Small steel shafts in a classroom robot must be kept from sliding out of their bearings. The maker also wants the same piece to work as a 12-tooth drive pinion, module 0.5, 20° pressure angle, in its other vehicles.

What it meets:
- Plain 2.5 mm steel rod with a chamfered end. On five of the shafts, 5.2 mm of rod stands out of a steel bearing plate; on a sixth the rod runs on to a wheel. On all six, 0.2 mm of end play must stay at the plate.
- On the seventh, the rod lies 4.5 mm below a wooden deck, which the piece must not touch as the rod swings round beneath it.
- Thrust along the shaft: 1.1 N when a motor stalls.
- Small moulded bores vary by ±0.05 mm.
- A technician fits and removes it with a bench press.
- Quantity: 10,500 a year.

A plain ring would hold the shafts, but the piece must also serve as a pinion, so it is a 12-tooth gear along its whole length. At 10,500 a year it is moulded, and acetal has the spring to keep its grip on the rod and runs well against the bearing plate.

The bore is 2.4 mm on 2.5 mm rod. Over the moulding spread the fit stays between 0.05 and 0.15 mm tight, so the smallest grip is still a grip. With a +0.3 profile shift the wall between bore and tooth root is 1.3 mm. One mouth of the bore has a 0.3 mm long lead-in for the rod.

The length is 5 mm. Pressed flush with the rod's end on five of the shafts, it leaves the 0.2 mm of play, so a flat press sets the gap without a gauge. On the rod that runs on to a wheel, a setting sleeve does this. The tips reach a radius of 3.65 mm and pass 0.85 mm below the deck.

CAD program (FreeCAD, mm):

```python
"""Collar pinion."""

import math
import FreeCAD as App
import Part
from FreeCAD import Vector

MODULE, PRESSURE_ANGLE, BACKLASH = 0.5, 20, 0.1
SHIFT = 0.3  # profile shift: plus moves the teeth outward
COLLAR_TEETH = 12
COLLAR_L = 5
GRIP_BORE = 2.4
LEAD_IN = 0.3


def polar(radius, degrees):
    angle = math.radians(degrees)
    return Vector(radius * math.cos(angle), radius * math.sin(angle), 0)


def shaft_bore(d, length):
    """A bore with a lead-in at its upper mouth, where the shaft enters."""
    r = d / 2
    bore = Part.makeCylinder(r, length - LEAD_IN)
    mouth = Part.makeCone(r, r + LEAD_IN / 2, LEAD_IN, Vector(0, 0, length - LEAD_IN))
    return bore.fuse(mouth)


def spur_teeth(count, shift):
    """An involute spur outline with rounded roots and a tooth on +X."""
    alpha = math.radians(PRESSURE_ANGLE)
    pitch = MODULE * count / 2
    base, tip, root = pitch * math.cos(alpha), pitch + MODULE * (1 + shift), pitch - MODULE * (1.25 - shift)
    thickness = MODULE * (math.pi / 2 + 2 * shift * math.tan(alpha)) - BACKLASH / 2

    def flank(radius, tooth, side):
        roll = math.acos(min(base / radius, 1))
        half = thickness / (2 * pitch) + math.tan(alpha) - alpha - math.tan(roll) + roll
        return polar(radius, 360 * tooth / count + side * math.degrees(half))

    blend = root + MODULE / 4
    foot = max(base, blend)
    middle = (foot + tip) / 2
    outline = []
    for tooth in range(count):
        for side in (-1, 1):
            outline.append(Part.Arc(*[flank(radius, tooth, side) for radius in (foot, middle, tip)]).toShape())
            if foot > blend:
                outline.append(Part.makeLine(flank(blend, tooth, side), flank(foot, tooth, side)))
        outline.append(Part.makeLine(flank(tip, tooth, -1), flank(tip, tooth, 1)))
        outline.append(Part.Arc(flank(blend, tooth, 1), polar(root, 360 * (tooth + 0.5) / count), flank(blend, tooth + 1, -1)).toShape())
    return Part.Face(Part.Wire(Part.sortEdges(outline)[0]))


pinion = spur_teeth(COLLAR_TEETH, SHIFT).extrude(Vector(0, 0, COLLAR_L))
pinion = pinion.cut(shaft_bore(GRIP_BORE, COLLAR_L))

result = pinion
Part.show(result)
```
